A spray boom hangs under a drone's rotor arm in a two-part clamp. This is the part on one side of the vertical plane through the arm. 4,000 a year.

The origin is on the motor's axis at the arm's centre, x outward, y up.
- Arm: 22 mm tube along x, bare from x -92 inward.
- Motor pod: a flat underside at y -18, from x -46 outward.
- Boom: 14 mm tube through (-30, -39), rising 1° outward, with its inner end at x -151.
- Holder of a nozzle drop, clamped on the boom: from x -48 to -12, reaching up to y -22.5.
- Opposite part: pilot holes for 2.9 mm screws at (-141, 15), (-107, 15), (-141, -19) and (-107, -19); M3 nuts at (-60, -27), (-141, -54) and (-60, -54).
- The boom's weight gives 2.5 N·m at x -49, three times that in a hard landing.
- The boom comes out for transport while the clamp stays on the arm.
- Spray wets everything.

The boom's 7.5 N·m is best met with length. Held over about 100 mm, the tube presses on the clamp with only some 75 N. The grip on the arm is half as long, so there it is some 150 N, which is under 3 MPa where a 2.5 mm wall bears on the 22 mm tube. A ribbed moulding in PA6-GF30 is enough.

It is a shell 14.7 mm deep with 2.5 mm walls and two 1.8 mm ribs. The arm rests on two walls and a rib over 52 mm, and the boom on two walls and both ribs. The joint face stands 0.3 mm off the mid-plane, so the screws squeeze the tubes before the parts meet.

Four screws hold the clamp on the arm. The other three grip the boom, and loosening them lets it slide out. All heads sit in 6 mm wells on 3 mm lands.

A tongue 3 mm thick reaches out to x -11, 0.2 mm under the pod. It keeps the clamp from turning round the arm. Roots of walls and ribs, and of the five bosses that stand free, are rounded against cracking. As drawn, the two bosses at y 15, which run into the top wall, and the tongue, along its underside and its side away from the joint face, still have sharp roots; the bosses need radii of 0.7 mm and the tongue 1 mm before the mould is made.

The model, in build123d:

```python
"""Boom mount cap. Its joint face is z = 0, and the arm's centre lies at z = -0.3."""

import math
from build123d import *

UP = (0, 0, 1)
BORE_DRAFT = 0.6
ARM_D = 22
SEAT_COVER_H = 18
BOOM_D = 14
BOOM_RISE = 1
DROP_AT = (-30, -39)
MOUNT_FROM, MOUNT_CLAMP_TO, MOUNT_TO, MOUNT_TONGUE_TO = -150, -98, -49, -11
MOUNT_TOP, MOUNT_STEP, MOUNT_BOTTOM, MOUNT_H, MOUNT_WALL, MOUNT_SLIT = 20, -SEAT_COVER_H, -64, 14.7, 2.5, 0.6
MOUNT_RIBS, MOUNT_RIB_T = ((MOUNT_FROM + MOUNT_CLAMP_TO) / 2, MOUNT_CLAMP_TO + 14), 1.8
MOUNT_BLEND, MOUNT_BOSS_BLEND = 1, 0.7  # radii at the roots of walls and ribs, and of bosses
MOUNT_SCREWS = [(-141, 15), (-107, 15), (-141, -19), (-107, -19)]  # they hold the mount on its arm, and stay in
BOOM_SCREWS = [(-60, -27), (-141, -54), (-60, -54)]  # a turn of each frees the boom for transport


def tan(angle):
    return math.tan(math.radians(angle))


BOOM_FROM = MOUNT_FROM - DROP_AT[0] - 1


def rod(d, start, end, draft=0):
    """A round bar of diameter d at start, which narrows toward end by the draft."""
    run = Vector(end) - Vector(start)
    plane = Plane(start, z_dir=run)
    return Solid.make_cone(d / 2, d / 2 - run.length * tan(draft), run.length, plane) if draft else Solid.make_cylinder(d / 2, run.length, plane)


def pegs(d, points, z0, z1, draft=0):
    return [rod(d, (x, y, z0), (x, y, z1), draft) for x, y in points]


def slab(face, height, angle, edge=0):
    """A drafted extrusion with a rounded top edge."""
    with BuildPart() as part:
        extrude(face, height, dir=UP)
        if angle:
            draft(part.faces().filter_by(Plane.XY, reverse=True), Plane.XY, angle)
        if edge:
            fillet(part.faces().sort_by(Axis.Z)[-1].edges(), edge)
    return part.part


def outline(points, radius=0, plane=Plane.XY):
    with BuildSketch(plane) as sketch:
        Polygon(*points, align=None)
        if radius:
            fillet(sketch.vertices(), radius)
    return sketch.sketch


def block(x0, x1, y0, y1, z0, z1, draft=0, radius=0, edge=0):
    """A block of the given plan at z0, which narrows toward z1 by the draft."""
    solid = slab(outline([(x0, y0), (x1, y0), (x1, y1), (x0, y1)], radius), abs(z1 - z0), draft, edge)
    return (solid if z1 > z0 else solid.mirror(Plane.XY)).translate((0, 0, z0))


def roots(part):
    """The edges at which the last feature meets the rest, but for those in the parting plane."""
    return [edge for edge in part.edges(Select.NEW) if edge.center().Z > 0.1]


def creases(sketch):
    """The corners of a sketch's outlines that aren't rounded yet."""
    loops = [face.outer_wire().order_edges() for face in sketch.faces()]
    corners = [b @ 0 for edges in loops for a, b in zip(edges, edges[1:] + edges[:1]) if (a % 1).get_angle(b % 0) > 1]
    return [sketch.vertices().sort_by_distance(corner)[0] for corner in corners]


SCREW_LAND = 3


def mount_plan(hand, inset):
    x0, x1, x2 = MOUNT_FROM + inset, MOUNT_CLAMP_TO - inset, MOUNT_TO - inset
    plan = [(x0, MOUNT_BOTTOM + inset), (x2, MOUNT_BOTTOM + inset), (x2, MOUNT_STEP - inset), (x1, MOUNT_STEP - inset), (x1, MOUNT_TOP - inset),
            (x0, MOUNT_TOP - inset)]
    return outline([(x, hand * y) for x, y in plan][::hand], 4.5 - inset / 2)


def mount_form(hand, inset):
    return slab(mount_plan(hand, inset), MOUNT_H - inset, 1.5, 3.5 - inset)


def mount_bores(hand):
    arm = Pos(0, 0, -MOUNT_SLIT / 2)
    boom = arm * Pos(DROP_AT[0], hand * DROP_AT[1]) * Rot(0, 0, hand * BOOM_RISE)
    return [arm * rod(ARM_D, (MOUNT_FROM - 4, 0, 0), (MOUNT_CLAMP_TO + 4, 0, 0)), boom * rod(BOOM_D, (BOOM_FROM - 4, 0, 0), (-14, 0, 0))]


def mount_wells(hand):
    """Round for the screws' heads in the cap, hexagonal for the boom screws' nuts in the other half."""
    if hand > 0:
        return pegs(6, MOUNT_SCREWS + BOOM_SCREWS, SCREW_LAND, MOUNT_H + 1, -1)
    with BuildSketch() as nut:
        RegularPolygon(5.6 / 2, 6, major_radius=False)
    return [Pos(x, -y, SCREW_LAND) * slab(nut.sketch, MOUNT_H, -BORE_DRAFT) for x, y in BOOM_SCREWS]


def mount_pockets(hand):
    """The three hollows between walls and ribs, with all their corners rounded."""
    with BuildSketch() as plan:
        add(mount_plan(hand, MOUNT_WALL))
        with Locations(*[(x, 0) for x in MOUNT_RIBS]):
            Rectangle(MOUNT_RIB_T, -2 * MOUNT_BOTTOM, mode=Mode.SUBTRACT)
        fillet(creases(plan), 1.5 * MOUNT_BLEND)
    return [slab(face, MOUNT_H - MOUNT_WALL, 1, MOUNT_BLEND) for face in plan.faces()]


hand = 1

at_arm, at_boom = [[(x, hand * y) for x, y in screws] for screws in (MOUNT_SCREWS, BOOM_SCREWS)]
roof = MOUNT_H - MOUNT_WALL + 0.2
with BuildPart() as part:
    add(mount_form(hand, 0))
    add(block(MOUNT_TO - 6, MOUNT_TONGUE_TO, *sorted((hand * (MOUNT_STEP - 3.2), hand * (MOUNT_STEP - 0.2))), 0, MOUNT_H - 4, 1.5))
    add(mount_pockets(hand), mode=Mode.SUBTRACT)
    add(pegs(9 if hand > 0 else 7, at_arm, roof, 0, 1) + pegs(9, at_boom, roof, 0, 1))
    fillet([edge for edge in roots(part) if edge.is_closed], MOUNT_BOSS_BLEND)
    add(mount_bores(hand), mode=Mode.SUBTRACT)
    add(mount_wells(hand) + pegs(3.2, at_boom, 0, SCREW_LAND), mode=Mode.SUBTRACT)
    add(pegs(3.2, at_arm, 0, SCREW_LAND) if hand > 0 else pegs(2.4, at_arm, 0, MOUNT_H, BORE_DRAFT), mode=Mode.SUBTRACT)

result = part.part
```
